On a dry test bench, this board joins twelve thin sensor leads to six resistors and a probe header at 3.3 V; the task is its outline and the drilling for socket and cable, as the circuit is laid out separately. Measured from the middle of the socket's pin row, twelve 0.64 mm square pins stand at 2.5 mm pitch and reach 3.4 mm below the socket's seat, the mouth lies 9.2 mm forward, and the plug ends 2 mm beyond that. The leads arrive from the front as a 5.4 mm bundle that people will snag, so a cable tie with a 2.5 mm strap must hold it to the board before the pull reaches the plug, and four stick-on feet, 10 mm across and 3 mm high, carry each of the ten boards made a year.

FR4 of 1.6 mm, etched and drilled, suits a soldered socket. The pins then stand 1.8 mm out below, and the 3 mm feet keep them off the bench.

The pin holes are 0.95 mm, because a 0.64 mm square pin measures 0.91 mm across its corners.

The board runs on 30 mm past the socket's mouth. Near the end of this apron, two 3.2 mm holes, 7.5 mm apart, take the tie's strap down one side of the bundle and up the other. They lie 23 mm beyond the plug, which gives the leads room to fan out from 5.4 mm to a pin row 27.5 mm long. Without the apron, a snag would pull straight on the plug.

Behind the pins, about 29 mm of board is left for resistors and header. The whole is 56 × 68 mm with 3 mm corners, and a foot fits in each corner, clear of the pins and the tie.

CAD program (build123d, mm):

```python
"""Divider board. The origin lies on its underside, 9.8 mm behind the middle of the pin row; +Y points forward to the apron, +Z up to the socket."""

from build123d import *

BOARD_W = 56
BOARD_L = 38
BOARD_T = 1.6
BOARD_CORNER = 3
APRON, ANCHOR_INSET, ANCHOR_HOLE, ANCHOR_PITCH = 30, 5, 3.2, 7.5
ANCHOR_Y = BOARD_L / 2 + APRON - ANCHOR_INSET
XH_WAYS = 12
XH_PITCH = 2.5
XH_HOLE = 0.95
SOCKET_PINS_BACK = 9.2
SOCKET_PIN_Y = BOARD_L / 2 - SOCKET_PINS_BACK
XH_PIN_X = [((XH_WAYS - 1) / 2 - k) * XH_PITCH for k in range(XH_WAYS)]

with BuildPart() as board:
    with BuildSketch():
        with Locations((0, APRON / 2)):
            RectangleRounded(BOARD_W, BOARD_L + APRON, BOARD_CORNER)
        with Locations(*[(side * ANCHOR_PITCH / 2, ANCHOR_Y) for side in (-1, 1)]):
            Circle(ANCHOR_HOLE / 2, mode=Mode.SUBTRACT)
        with Locations(*[(x, SOCKET_PIN_Y) for x in XH_PIN_X]):
            Circle(XH_HOLE / 2, mode=Mode.SUBTRACT)
    extrude(amount=BOARD_T)

result = board.part
```
